Before anyone works under a raised scissor lift, something solid must hold it up, even with the hydraulics open. This part does that, and is stowed on the lift itself.

- Stowed, it lies along the outer face of a lower arm, on two M10 screws 380 apart. Pivot hardware begins 44 beyond one screw and 46 beyond the other.
- In use it turns about one of these screws, and its other end is screwed to a catch on the arm above, which lies in the same plane.
- From the arm's face to the chassis rail there are 15 mm, and the M10 heads take 6.4 of them.
- Load: 3.6 kN of compression, with the lift fully loaded.
- Outdoors; 40 a year.

Buckling sizes this strip, and the gap to the rail limits it. At 6 mm thick it leaves 2.6 mm between the screw heads and the rail. With a width of 26, its second moment is 468 mm⁴. Over 380 mm between pinned ends it buckles at π² × 206,000 × 468 / 380² = 6.6 kN, 1.8 times the load. Direct stress is only 23 MPa, so S235 will do.

Both holes are 11 mm, 380 apart, and the same two serve for stowing and for propping. The ends run 20 past the holes and stay clear of the pivots.

The outline is laser-cut with 5 mm corners. People handle it, so its edges are brushed before coating.

CAD program (build123d, mm):

```python
"""Service prop. Drawn stowed: x runs up the arm from its middle pivot, and z = 0 is the arm's outer face.
Swung up about its lower screw, at x = -440, and screwed to the catch, it holds the arms at nearly 23 degrees."""

from build123d import *

CLEAR = {3: 3.4, 4: 4.5, 5: 5.5, 6: 6.6, 8: 9, 10: 11, 12: 13}  # clearance holes, ISO 273
EDGE_BREAK = 0.3  # on the cut edges that a hand meets: brushed on long sheet pieces, filed on sawn tubes
PROP_W, PROP_T, PROP_HOLES = 26, 6, (-440, -60)
DOWN = (Align.CENTER, Align.CENTER, Align.MAX)


def drill(d, depth, *places):
    """Holes in the piece being built, each from its place against that place's z."""
    with Locations(*places):
        Cylinder(d / 2, depth, align=DOWN, mode=Mode.SUBTRACT)


def through(d, *points):
    """Holes right through a plate that lies on XY."""
    drill(d, 40, *[(x, y, 20) for x, y in points])


def break_edges(t, size):
    """Chamfers both rims of the outline and the windows of the sheet being built, t thick. Size 0 leaves them as the laser cuts them."""
    def square(edge):
        a, b = [face.normal_at(edge @ 0.5) for face in faces() if edge in face.edges()]
        return a.dot(b) < 0.5

    if size:
        chamfer([edge for edge in edges() if not edge.is_closed and edge.length > t + 0.01 and square(edge)], size)


edge = EDGE_BREAK

with BuildPart() as prop:
    with BuildSketch():
        with Locations((sum(PROP_HOLES) / 2, 0)):
            RectangleRounded(PROP_HOLES[1] - PROP_HOLES[0] + 40, PROP_W, 5)
    extrude(amount=PROP_T)
    through(CLEAR[10], *[(x, 0) for x in PROP_HOLES])
    break_edges(PROP_T, edge)

result = prop.part
```
